- Keeps a live M6 screw from touching the steel cheek that it passes through. The screw clamps a carbide contact that feeds 80 V cutting pulses into a running wire.
- Datum: the cheek's outer face.
- Cheek: 18 mm thick, with a 10 mm hole. The cheek's nearest edge is 11 mm from the hole's centre.
- On the cheek's inner face lies an insulating washer, which must be clamped by the cheek itself.
- Outside, a steel washer 12 mm across sits under the screw's head and presses on this part with the screw's full clamping force.
- Conductive emulsion and sludge splash over it.
- The screw is slackened and tightened again whenever the worn contact is turned.
- Two to a machine, 120 a year.

Two things are asked of this part: insulation along the screw, and a seat for its head that doesn't give way. Phenolic laminate does both, with the screw tightened to 2 N m, as worked out below. Acetal would creep under the steady clamping force, and the contact would work loose. At 120 a year it is turned from rod.

The body is 9.96 mm in diameter for the 10 mm hole and has a 6.1 mm bore, which leaves a 1.9 mm wall round the screw. It is 17.7 mm long in an 18 mm cheek. The 0.3 mm gap at its inner end makes sure that the force goes through the flange into the cheek, and not down the thin body onto the washer.

The flange is 16 mm across and 3 mm thick. From the 12 mm steel washer, a film of emulsion must bridge 2 + 3 = 5 mm of surface to reach the cheek. The shortest way is inside, though: at the 0.3 mm gap only 2 mm part the screw from the hole's wall. So bush, screw and hole must be wiped clean and dry whenever the contact is turned. The flange ends 3 mm inside the cheek's edge.

The screw is tightened to 2 N m, with a torque screwdriver. The steel washer overlaps the cheek only between 10 and 12 mm across, a ring of 35 mm². At the 10 N m usual for an M6 screw of class 8.8, about 8.3 kN would press on that ring with 240 MPa, and laminate rod crushes at 100 to 150 MPa. 2 N m gives 1.7 kN and 48 MPa, and still holds a contact that only a thin wire rubs. The torque goes on the assembly drawing and into the manual, because the screw is tightened anew whenever the contact is turned.

The model, in CadQuery:

```python
"""Contact bush. Insulates the contact's screw from the front cheek, and ends short of the washer.

z = 0 lies 25 mm inside the cheek's outer face, and z points outward, to the screw's head.
The screw is tightened to 2 N m, no more: its washer bears over a ring of only 35 mm2 of the cheek.
"""

import cadquery as cq

HOLDER_HALF = 25
WHEEL_SLOT = 7
CONTACT_D = 16
BUSH_HOLE = 10
CONTACT_BORE = 6.1
LINER_PLAY = 0.3
BUSH_END = HOLDER_HALF + 3

start = WHEEL_SLOT + LINER_PLAY

bush = (
    cq.Workplane("XY", origin=(0, 0, start))
    .circle((BUSH_HOLE - 0.04) / 2)
    .extrude(HOLDER_HALF - start)
    .faces(">Z")
    .workplane()
    .circle(CONTACT_D / 2)
    .extrude(BUSH_END - HOLDER_HALF)
    .faces("<Z or >Z")
    .edges()
    .chamfer(0.3)
    .faces(">Z")
    .workplane()
    .hole(CONTACT_BORE)
)

result = bush
```
